We need the straight link that ties the two sides of a child's model together, across its nose and across its rear wall. Measured from the first pin, pins may sit at 0, 8, 16, 24, 32, 40 and 48 mm, all parallel.

Each pin has a 4.8 mm shank with ribs at 4.93 mm, and a 5.8 mm collar that reaches 0.7 mm past the joint plane. Its 5.6 mm barbs must catch 7.15 mm beyond the joint plane. Layers are 8 mm apart, and another piece may lie alongside at 8 mm, so stay inside that in both directions.

A child may lay it across a gap and press 30 N on the middle. It is used indoors and handled daily. We need 40,000 a year in this colour and as many in a second.

The piece must grip pins at seven places and survive 30 N over a 48 mm span. I mould it in ABS, 55.6 mm long, 7.6 mm wide and 7.8 mm thick, which leaves clearance to its neighbours in the 8 mm grid.

The holes are 4.85 mm, so the pin's ribs are 0.08 mm tight. A 6 mm recess, 0.8 mm deep, at each mouth takes a collar on one side and lets barbs open on the other. The 6.2 mm of plain hole between them is what the barbs hold.

A solid bar would cool slowly and sink. Waisted pockets, 2.9 mm deep from both faces, leave a 2 mm web, side walls of about 1.2 mm and a ring round every hole.

The weakest section runs through a hole, with a modulus of about 21 mm³. The moment is 30 x 48 / 4 = 360 N mm, so the stress is 17 MPa. The parting lies at mid-thickness with 0.6 degrees of draft each way, and all holes open with the mould.

The part in FreeCAD (millimetres):

```python
"""Beam 7. The first pin's axis is Z and the others follow along +X; z = 0 is mid-thickness, so the joint planes lie at z = 4 and z = -4."""

import math
import FreeCAD as App
import Part
from FreeCAD import Vector

PITCH = 8
THICK = 7.8  # along a hole
WIDE = 7.6
HOLE = 4.85
RECESS = 6.0
LAND = 6.2  # the plain length of a hole between its two recesses
RING = 7.2  # the wall round a hole, before the pockets take 0.1 off it all round: 7.0 is left at the faces
SKIN = 1.2
POCKET_LONG, POCKET_DEEP = 4.2, 2.9
EDGE = 0.2
DRAFT = 0.6
HALF, RADIUS = THICK / 2, WIDE / 2
SLOPE = math.tan(math.radians(DRAFT))
Z = Vector(0, 0, 1)


def turned(points, angle=360):
    """A solid of revolution about Z, from (radius, z) points."""
    corners = [Vector(r, 0, z) for r, z in points]
    profile = Part.Face(Part.makePolygon(corners + corners[:1]))
    return profile.revolve(Vector(0, 0, 0), Z, angle)


def bar(points, start, length):
    """A prism along X, from the (y, z) points of its section."""
    corners = [Vector(start, y, z) for y, z in points]
    section = Part.Face(Part.makePolygon(corners + corners[:1]))
    return section.extrude(Vector(length, 0, 0))


def pin_hole():
    """A round hole along Z, with a recess at each mouth for a pin's collar or barbs."""
    mouth = HOLE / 2 + LAND / 2 * SLOPE
    side = [(mouth, LAND / 2), (RECESS / 2, LAND / 2), (RECESS / 2 + SLOPE, PITCH / 2), (0, PITCH / 2)]
    return turned([*((r, -z) for r, z in reversed(side)), (HOLE / 2, 0), *side])


def pocket():
    """The waisted pockets in both faces between two holes that lie along X."""
    floor = HALF - POCKET_DEEP
    shrink = POCKET_DEEP * SLOPE
    wide = WIDE / 2 - SKIN
    ring = RING / 2 - 0.1
    block = bar([(-wide, HALF), (wide, HALF), (wide - shrink, floor), (shrink - wide, floor)], -POCKET_LONG / 2, POCKET_LONG)
    rings = [Part.makeCone(ring + shrink, ring, POCKET_DEEP, Vector(x, 0, floor)) for x in (-PITCH / 2, PITCH / 2)]
    cutter = block.cut(rings)
    return Part.makeCompound([cutter, cutter.mirror(Vector(0, 0, 0), Z)])


def holes(count):
    """The holes along Z in a row and the pockets between them."""
    hole, gap = pin_hole(), pocket()
    cutters = [hole.translated(Vector(i * PITCH, 0, 0)) for i in range(count)]
    cutters += [gap.translated(Vector((i + 0.5) * PITCH, 0, 0)) for i in range(count - 1)]
    return cutters


def plank(length):
    """A beam's body, drafted both ways from the parting in its middle."""
    face = RADIUS - HALF * SLOPE
    side = [(face, -HALF), (RADIUS, 0), (face, HALF)]
    middle = bar(side + [(-y, z) for y, z in reversed(side)], 0, length)
    end = turned([(0, -HALF), *side, (0, HALF)], 180)
    first = end.rotated(Vector(0, 0, 0), Z, 90)
    last = end.rotated(Vector(0, 0, 0), Z, -90).translated(Vector(length, 0, 0))
    body = middle.fuse([first, last]).removeSplitter()
    return body.makeFillet(EDGE, [e for e in body.Edges if abs(e.CenterOfMass.z) > HALF - 0.01])


def beam(count):
    return plank((count - 1) * PITCH).cut(holes(count))


result = beam(7)
Part.show(result)
```
